Joins a metronome's swinging rod to its shaft. Lengths are from the middle of the rod's thickness.

- Rod: hard steel strip, 0.8 mm thick, ending 137.5 mm above the shaft. At the shaft it has a round eye, 8.5 mm across, with a 4.55 mm hole.
- Shaft: steel, 1.3 mm in diameter and knurled at this place; its seat runs from 2.3 mm behind to 1.5 mm ahead.
- Behind: the face of a bearing 5 mm across, at 2.85 mm. The hub limits the shaft's end play there and must leave 0.4 to 0.5 mm.
- Ahead: the shaft's nose strikes a plate at 2.2 mm. The hub must stay behind 1.5 mm.
- The rod must stand square to the shaft, as it swings close to a scale.
- Load: 15 N across the shaft and 100 N mm of tilt, when the rod is forced against its stop.
- 50,000 pieces a year.

One degree out of square would move the rod's end by 137.5 × tan 1° = 2.4 mm, so the hub needs a broad face against the rod and a long grip on the shaft.

It is turned from C260 brass, which is soft enough to be riveted over. A flange 7 mm in diameter and 2 mm thick backs the rod's eye. It ends 2.4 mm behind the rod's middle and leaves 0.45 mm to the bearing.

A 4.5 mm spigot passes through the rod, and its end is staked to a head 5.5 mm wide and 0.5 mm high. This needs no screw and can't work loose by unscrewing. The head ends at 0.9 mm, clear of the 1.5 mm limit, so only the shaft's nose strikes the plate.

The 1.25 mm bore is 0.05 mm tight on the knurled seat and 3.3 mm long from flange to head, which is more than twice the shaft's diameter.

The part in CadQuery (millimetres):

```python
"""Rod hub."""

import cadquery as cq

ROD_T = 0.8
BORE = 1.25
HUB_D, HUB_L, SPIGOT, STAKE_D, STAKE_H = 7, 2, 4.5, 5.5, 0.5


def turned(profile):
    """A round piece from its outline of (radius, z)."""
    return cq.Workplane("XZ").polyline(profile).close().revolve(360, (0, 0, 0), (0, 1, 0))


SEAT_END = -ROD_T / 2 - HUB_L
HUB = [(BORE / 2, SEAT_END), (HUB_D / 2, SEAT_END), (HUB_D / 2, -ROD_T / 2), (SPIGOT / 2, -ROD_T / 2)]

face = ROD_T / 2

result = turned(HUB + [(SPIGOT / 2, face), (STAKE_D / 2, face), (STAKE_D / 2, face + STAKE_H), (BORE / 2, face + STAKE_H)])
```
